- Drives a conveyor drum's internal gear from a countershaft in a fixed housing. Distances run from the housing's front face, positive into it.
- Internal gear: 52 straight teeth, module 1, 20°, shifted 0.4, from -13 to -2 mm. Its axis is 20 mm away.
- Needle bearing without inner ring, for a 10 mm track, from 0.5 to 10.5 mm.
- Ball bearing 8 × 19 × 6 from 25 to 31 mm. It must locate the shaft.
- A 2.5 mm spacer, then the input wheel from 33.5 to 45.5 mm: 7.985 mm bore, 2 × 2 × 10 key, held by an 8 mm circlip.
- A boss that turns with the internal gear ends at -16 mm.
- Torque 2 Nm running and 4.9 Nm at the start, in both directions.
- Belt tension can tilt the pinion by about 2.5 mrad.
- Runs in oil. 4,000 a year.

Fifty-two teeth of module 1 at 20 mm centres leave 12 teeth for the pinion. I shift them out by 0.4 to match the internal gear. They are 13 mm long and overlap its 11 mm by 1 mm at each end. A crown of 0.015 mm keeps the load off the tooth ends when the pinion tilts. It is cut in hobbing; the program draws the teeth straight, so the drawing must call for it.

Teeth and shaft are one piece of 16MnCr5, turned, hobbed and case-hardened, because the needles run directly on it. The tooth roots lie at 10.3 mm, just above the 10 mm shank, so the hob runs out freely.

The teeth overhang the needle bearing by 13 mm. At the start, 4.9 Nm on a 6 mm radius gives about 870 N across the teeth, so bending is 870 × 13 / 98 mm³ = 115 N/mm².

Past the needle track the shaft steps down to 8.005 mm, and the step stops the ball bearing. The keyway is 1.2 mm deep, with the circlip groove beyond it. Track and seat are ground.

The part in CadQuery (millimetres):

```python
"""Output pinion. It lies along z; the housing's front face is at z = 46, and z runs into the housing."""

from math import cos, sin, tan, acos, degrees, hypot, pi, radians
import cadquery as cq

PEG_L = 22
SHIFT = 0.4
TOPPING = 0.1
BACKLASH = 0.04
SLOW_M = 1
PINION_TEETH = 12
PINION_Z, PINION_FACE = 32, 13
NEEDLE, PINION_BEARING = (10, 14, 10), (8, 19, 6)  # HK1010 and ISO 15 698
WHEEL_FACE = 10
WHEEL_KEY = (2, 10)
WHEEL_KEY_SUNK = 1.2
SHAFT_CLIP_GROOVE = (7.6, 0.9)
GEARBOX_Z = 46
GEARBOX_HUB_L = 34
PINION_SEAT_Z = PEG_L + 3  # from the housing's front face; the ball bearing lies beyond the end of the fixed shaft, which is pressed PEG_L into the housing
PINION_SEAT_D = PINION_BEARING[0] + 0.005
PINION_BEARING_Z = GEARBOX_Z + PINION_SEAT_Z
WHEEL_Z = GEARBOX_Z + GEARBOX_HUB_L + 1.5
WHEEL_END = WHEEL_Z + WHEEL_FACE
PINION_END = WHEEL_END + 2
WHEEL_KEY_Z = WHEEL_END - 1.5 - WHEEL_KEY[1] / 2


def polar(r, angle):
    return r * cos(radians(angle)), r * sin(radians(angle))


def pitch_d(module, teeth):
    return module * teeth


def tip_d(module, teeth, shift):
    return pitch_d(module, teeth) + 2 * module * (1 + shift - TOPPING * (teeth < 17))


def flanks(module, teeth, shift, backlash=BACKLASH):
    """Rising and falling 20 degree involute flank of each tooth, as points; the first tooth is on +x."""
    pitch_r, tip = pitch_d(module, teeth) / 2, tip_d(module, teeth, shift) / 2
    root = pitch_r + module * (shift - 1.25)
    pressure = radians(20)
    base = pitch_r * cos(pressure)
    at_base = (pi / 2 + 2 * shift * tan(pressure)) / teeth - backlash / (2 * pitch_r) + tan(pressure) - pressure
    radii = [root + (tip - root) * i / 5 for i in range(6)]
    roll = [acos(min(1, base / r)) for r in radii]
    half = [(r, degrees(at_base - tan(a) + a)) for r, a in zip(radii, roll)]
    return [flank for k in range(teeth) for flank in ([polar(r, 360 * k / teeth - a) for r, a in half],
                                                      [polar(r, 360 * k / teeth + a) for r, a in half[::-1]])]


def gear(sides, z, face):
    outline = cq.Workplane("XY", origin=(0, 0, z)).moveTo(*sides[0][0])
    for i, (flank, following) in enumerate(zip(sides, sides[1:] + sides[:1])):
        middle = polar(hypot(*flank[-1]), 360 * i / len(sides))
        outline = outline.spline(flank[1:], includeCurrent=True).threePointArc(middle, following[0])
    return outline.close().extrude(face)


# (diameter, z)
PINION_SHANK = [(NEEDLE[0], PINION_Z + PINION_FACE), (NEEDLE[0], PINION_BEARING_Z - 0.3), (NEEDLE[0] - 0.3, PINION_BEARING_Z),
                (PINION_SEAT_D, PINION_BEARING_Z), (PINION_SEAT_D, PINION_END - 0.4), (PINION_SEAT_D - 0.8, PINION_END)]

shank = (
    cq.Workplane("XZ")
    .polyline([(0, PINION_Z + PINION_FACE), *[(d / 2, z) for d, z in PINION_SHANK], (0, PINION_END)])
    .close()
    .revolve(360, (0, 0), (0, 1))
)
clip_groove = (
    cq.Workplane("XY", origin=(0, 0, WHEEL_END))
    .circle(NEEDLE[0] / 2)
    .circle(SHAFT_CLIP_GROOVE[0] / 2)
    .extrude(SHAFT_CLIP_GROOVE[1])
)
keyway = (
    cq.Workplane("YZ", origin=(PINION_BEARING[0] / 2 - WHEEL_KEY_SUNK, 0, WHEEL_KEY_Z))
    .slot2D(WHEEL_KEY[1], WHEEL_KEY[0], 90)
    .extrude(2 * WHEEL_KEY_SUNK)
)

result = (
    shank
    .union(gear(flanks(SLOW_M, PINION_TEETH, SHIFT), PINION_Z, PINION_FACE))
    .cut(clip_groove)
    .cut(keyway)
)
```
